- Moves the ball of an airless paint valve, 1.5 mm each way, up to 200 times a minute.
- Datum: the centre of the 3 mm carbide ball, valve shut. All distances are behind it.
- Front: the ball bears on the needle's end. A soft steel sleeve with a 2 mm bore, from 1.1 to 6 mm, joins the two by a press fit.
- A packing for a 2 mm shaft lies from 19.7 to 24.7 mm, and a bush with a 2.05 mm bore from there to 33.7 mm.
- A spring-loaded coupler pushes on the rear end at 55.2 mm with up to 190 N.
- A collar centred at 52 mm pulls with 38 N. It has a 2 mm bore and an M2 set screw with a 1.5 mm tip.
- It must go in and come out from the front, through the packing.
- Abrasive paint at 207 bar. 20 a year, plus spares.

Going in through the packing rules out a head or thread at the rear. The needle is a plain 2 mm rod, 53.9 mm long, with a groove for the collar's screw.

Paint wears it where the packing rubs, so I turn it from 420 stainless, harden it to 52 HRC and grind it. The groove is 1.6 mm in diameter and 1.6 mm wide, just enough for the screw's tip. It is the weakest section: 190 N on 2.0 mm² is 95 MPa, low for this steel. Sloped flanks and a 0.6 mm cone on the tail ease it through the packing without cutting the rings.

The first 5 mm are 2.02 mm across, for the press fit. This end never reaches the packing. A shallow 120 degree cup in the front face centres the ball and takes the closing force on a ring 1.5 mm across, so the sleeve doesn't carry it.

CAD program (build123d, mm):

```python
"""Needle."""

from functools import cache
from math import radians, sin, sqrt, tan
from build123d import *

SHIM = 0.5
VALVE_X = -198


def plain(d, start, end):
    return [(d, start), (d, end)]


HOLDER_LENGTH = 38
SEAT_BORE = 1.8
SEAT_X = VALVE_X + HOLDER_LENGTH
NEEDLE_D = 2
BALL_D = 3
SEAT_CHAMFER = 0.4
NEEDLE_CUP_D = 1.6
NEEDLE_NECK_D, NEEDLE_NECK, NEEDLE_FLANK, NEEDLE_CONE = 1.6, 1.6, 0.4, 0.6  # a groove for the collar's screw; its flanks and the tail's cone ease it through the packing
NEEDLE_PRESS_D, NEEDLE_PRESS_LENGTH = NEEDLE_D + 0.02, 5  # in the sleeve; this end never passes the packing
BALL_X = SEAT_X - SEAT_CHAMFER - SEAT_BORE / 2 + BALL_D / sqrt(2)
NEEDLE_CUP = NEEDLE_CUP_D / 2 * tan(radians(30))
NEEDLE_X = BALL_X + BALL_D / 2 / sin(radians(60)) - NEEDLE_CUP
REAR_CHEEK_X = -67
SPRING_FITTED = 25
SOLENOID_X = REAR_CHEEK_X + SHIM  # a shim under its shoulder sets the lift, and one on its nose the spring's force
SPRING_X = SOLENOID_X - SHIM - SPRING_FITTED
COUPLER_NOTCH = (1.5, 6.5)
COUPLER_FLANGE = (16.5, 18.5)
COUPLER_X = SPRING_X - COUPLER_FLANGE[1]
COLLAR_WIDTH = 3.5
COLLAR_PLAY = 0.05
COLLAR_X = COUPLER_X + COUPLER_NOTCH[0] + COLLAR_PLAY + COLLAR_WIDTH / 2
NEEDLE_LENGTH, NEEDLE_GROOVE_Z = round(COUPLER_X + COUPLER_NOTCH[1] - NEEDLE_X, 1), round(COLLAR_X - NEEDLE_X, 1)


def half_section(outside, inside=None):
    """Section of a turned piece, to be revolved about z; without an inside it is solid."""
    inside = inside or [(0, outside[0][1]), (0, outside[-1][1])]
    with BuildSketch(Plane.XZ) as section:
        Polygon(*[(d / 2, z) for d, z in outside + inside[::-1]], align=None)
    return section.sketch


def hexagon(flats, z=0):
    with BuildSketch(Plane.XY.offset(z)) as section:
        RegularPolygon(flats / 2, 6, major_radius=False)
    return section.sketch


def turned(outside, inside=None, flats=None):
    """A turned piece; with flats, from hexagon bar."""
    with BuildPart() as part:
        revolve(half_section(outside, inside), Axis.Z)
        if flats:
            extrude(hexagon(flats, outside[0][1]), outside[-1][1] - outside[0][1], mode=Mode.INTERSECT)
    return part.part


NECK_START, NECK_END = NEEDLE_GROOVE_Z - NEEDLE_NECK / 2, NEEDLE_GROOVE_Z + NEEDLE_NECK / 2
NEEDLE_TAIL = [(NEEDLE_D, NECK_START - NEEDLE_FLANK), *plain(NEEDLE_NECK_D, NECK_START, NECK_END), *plain(NEEDLE_D, NECK_END + NEEDLE_FLANK, NEEDLE_LENGTH - NEEDLE_CONE),
               (NEEDLE_NECK_D, NEEDLE_LENGTH)]
NEEDLE_OUTSIDE = [*plain(NEEDLE_PRESS_D, 0, NEEDLE_PRESS_LENGTH), (NEEDLE_D, NEEDLE_PRESS_LENGTH), *NEEDLE_TAIL]


@cache
def make_needle():
    """Hardened and ground. The ball bears in the cup at its front. z = 0 on the front face, 1.27 behind the ball's centre, and z runs to the rear."""
    return turned(NEEDLE_OUTSIDE, [(NEEDLE_CUP_D, 0), (0, NEEDLE_CUP), (0, NEEDLE_LENGTH)])


result = make_needle()
```
